A sonar's receive array needs a cover that lets sound through and keeps water off the ceramic. One per sonar, 100 a year.

The array stands in the middle of a pocket in an aluminium housing. Zero is the pocket's floor, outward positive. The pocket is 138 × 12 mm with R4 corners, and 9 mm deep to the housing's face. The array is 130 × 9 mm with R1 corners and stands 5 mm high. Its backing, 131.9 × 10.9 mm, is let 2 mm into the floor and lies flush with it. The cover will be bonded to the array, floor and walls under vacuum, so leave a glue line of 0.1 mm at the walls.

It works at 1.2 and 2.1 MHz, down to 300 m of fresh or salt water, which is 30 bar. The housing may be put down on its face on gravel, so the cover must stay behind that face.

Sound should pass from the water into the cover with little reflection (at the array it meets the same step as from bare water), and the cover must pass 30 bar on without cracking. Acoustic-grade neoprene does both: its density and sound speed are near those of water, and it is practically incompressible once no air is left under it. Transfer moulding gives a bubble-free piece with the array's shape already in it, which is surer than pouring rubber in each housing.

The outline is 137.8 × 11.8 mm, a glue line inside the pocket. The body is 7 mm high with a 5 mm deep hollow for the array, so 2 mm of rubber covers the ceramic. The side walls are 1.4 mm and the ends 3.9 mm thick.

A rib, 132 mm long and 4 mm wide, runs along the middle and rises to 8.5 mm, which makes 3.5 mm of rubber over the ceramic there. Even the rib stays 0.5 mm behind the housing's face, out of reach of flat ground. Gravel does reach it: a round 20 mm stone dips 2 mm into the 12 mm wide pocket and presses 1.5 mm into the rib, and a sharp one can cut it. On gravel, lay a board under the face first, and look the rubber over for cuts if that was forgotten. The rib's front edges are rounded by 0.5 mm.

The part in build123d (millimetres):

```python
"""Receive window. x runs outward from the pocket's floor; the pocket's middle is at y = 0, z = 16."""

from build123d import *

RX_W, RX_H, RX_Z = 138, 12, 16
RX_DEPTH = 9
RX_FOOT = (132, 11)
FOOT_DEPTH = 2
SEAT_R = 3.4
SEAT_PLAY = 0.04
WINDOW_PLAY = 0.1  # glue line round a window


def oblong(x, y, length, width, radius):
    with BuildSketch() as plan:
        with Locations((x, y)):
            RectangleRounded(length, width, radius)
    return plan.sketch


def across(x, sketch):
    """A sketch in (y, z), stood across the x axis."""
    return Plane.YZ.offset(x) * sketch


def receive_outline(inset=0):
    return oblong(0, RX_Z, RX_W - 2 * inset, RX_H - 2 * inset, 4 - inset)


def seat_outline(z, width, height, inset):
    return oblong(0, z, width - 2 * inset, height - 2 * inset, SEAT_R - inset)


def receive_foot(inset=0):
    return seat_outline(RX_Z, *RX_FOOT, inset)


def make_receive_array():
    with BuildPart() as array:
        extrude(across(0, oblong(0, RX_Z, RX_W - 8, RX_H - 3, 1)), 5)
        extrude(across(0, receive_foot(SEAT_PLAY)), -FOOT_DEPTH)
    return array.part


array = make_receive_array()
with BuildPart() as window:
    extrude(across(0, receive_outline(WINDOW_PLAY)), RX_DEPTH - 2)
    extrude(across(0, oblong(0, RX_Z, RX_W - 6, 4, 1.5)), RX_DEPTH - 0.5)
    fillet(window.edges().group_by(Axis.X)[-1], 0.5)
    add(array, mode=Mode.SUBTRACT)

result = window.part
```
